This is the standing frame of a folding oven rotisserie, with x along the spit and z up from the ground at its centre. Two uprights hinge on it about 3 mm pins at x ±148.6, z 17.5; their own knuckles take |y| 55.3 to 72, and the space inboard of that is free for the base's. Ribs on the uprights, 4 mm wide at y ±84 and reaching from z 7 upward, must meet a stop face at x ±147 with up to 190 N each. Four latch stays swing on rivets with 3 mm tenons at x ±125.5, z 7.8, against upright faces at y ±93.5. A drip tray with a flat underside of 217 × 168 mm lies inside and is lifted out toward the front. The frame should be light and bears 300 °C, fat and washing; 20,000 are needed a year.

One piece of 1.5 mm 430 stainless sheet, made in a progressive die and polished, gives floor, stops and hinges together. The floor is 294 × 190 mm, so the outer faces of its end walls are the stops at x ±147. The walls are 14 mm high: the ribs bear on them from z 7 to 14, and the tray needs little lift to clear them.

A 230 × 150 mm opening takes about 0.4 kg out of the floor. The tray still rests on some 9 mm along each long side.

Tabs on the end walls curl through 290° into knuckles with a 3.2 mm bore, at |y| 41 to 55, just inside the uprights' knuckles. Inside bend radii equal the sheet. The end walls stop short of the corners for relief, and the long walls run the full length to close them. Four 3.1 mm holes take the stay rivets.

The part in CadQuery (millimetres):

```python
"""Base."""

from math import cos, radians, sin
import cadquery as cq

T = 1.5  # sheet of base and uprights; also their bend radius
BASE_L, BASE_W, BASE_H = 294, 190, 14
WINDOW = (230, 150, 6)  # length, width and corner of the opening under the tray
KNUCKLE_R = 1.6
KNUCKLE_TURN = 290
HINGE_X, HINGE_Z = BASE_L / 2 + KNUCKLE_R, 17.5
BASE_KNUCKLE = (41, 55)
STAY_X = 125.5
STAY_Z = 7.8
RIVET_TENON = 3


def polar(radius, angle, about=(0, 0)):
    return about[0] + radius * cos(radians(angle)), about[1] + radius * sin(radians(angle))


def bent(plane, width):
    """The section of a strip bent up at both ends; the inside radius is one thickness."""
    w = width / 2
    return (
        cq.Workplane(plane)
        .moveTo(-w, BASE_H)
        .lineTo(-w, 2 * T)
        .tangentArcPoint((2 * T, -2 * T))
        .lineTo(w - 2 * T, 0)
        .tangentArcPoint((2 * T, 2 * T))
        .lineTo(w, BASE_H)
        .lineTo(w - T, BASE_H)
        .lineTo(w - T, 2 * T)
        .tangentArcPoint((-T, -T))
        .lineTo(-w + 2 * T, T)
        .tangentArcPoint((-T, T))
        .lineTo(-w + T, BASE_H)
        .close()
    )


def curl(span, thickness, radius, turn):
    """A strip that rises from the end wall and curls outward about the hinge axis."""
    hinge = (HINGE_X, HINGE_Z)
    outer = radius + thickness
    return (
        cq.Workplane("XZ")
        .workplane(offset=span[0])
        .moveTo(HINGE_X - outer, BASE_H)
        .lineTo(HINGE_X - outer, HINGE_Z)
        .threePointArc(polar(outer, 180 - turn / 2, hinge), polar(outer, 180 - turn, hinge))
        .lineTo(*polar(radius, 180 - turn, hinge))
        .threePointArc(polar(radius, 180 - turn / 2, hinge), (HINGE_X - radius, HINGE_Z))
        .lineTo(HINGE_X - radius, BASE_H)
        .close()
        .extrude(span[1] - span[0])
    )


y = BASE_W / 2 - T / 2
base = bent("YZ", BASE_W).extrude(BASE_L / 2 - 2 * T, both=True)
base = base.union(bent("XZ", BASE_L).extrude(BASE_W / 2 - 2 * T, both=True))

# the long walls close the corners
walls = (
    cq.Workplane("XY", origin=(0, 0, 2 * T))
    .pushPoints([(0, -y), (0, y)])
    .rect(BASE_L, T)
    .extrude(BASE_H - 2 * T)
)
base = base.union(walls)

knuckles = (
    curl(BASE_KNUCKLE, T, KNUCKLE_R, KNUCKLE_TURN)
    .mirror("XZ", union=True)
    .mirror("YZ", union=True)
)
base = base.union(knuckles)

window = (
    cq.Workplane("XY")
    .rect(WINDOW[0], WINDOW[1])
    .extrude(T)
    .edges("|Z")
    .fillet(WINDOW[2])
)
base = base.cut(window)

rivet_holes = (
    cq.Workplane("XZ")
    .pushPoints([(-STAY_X, STAY_Z), (STAY_X, STAY_Z)])
    .circle(RIVET_TENON / 2 + 0.05)
    .extrude(BASE_W / 2, both=True)
)
base = base.cut(rivet_holes)

result = base
```
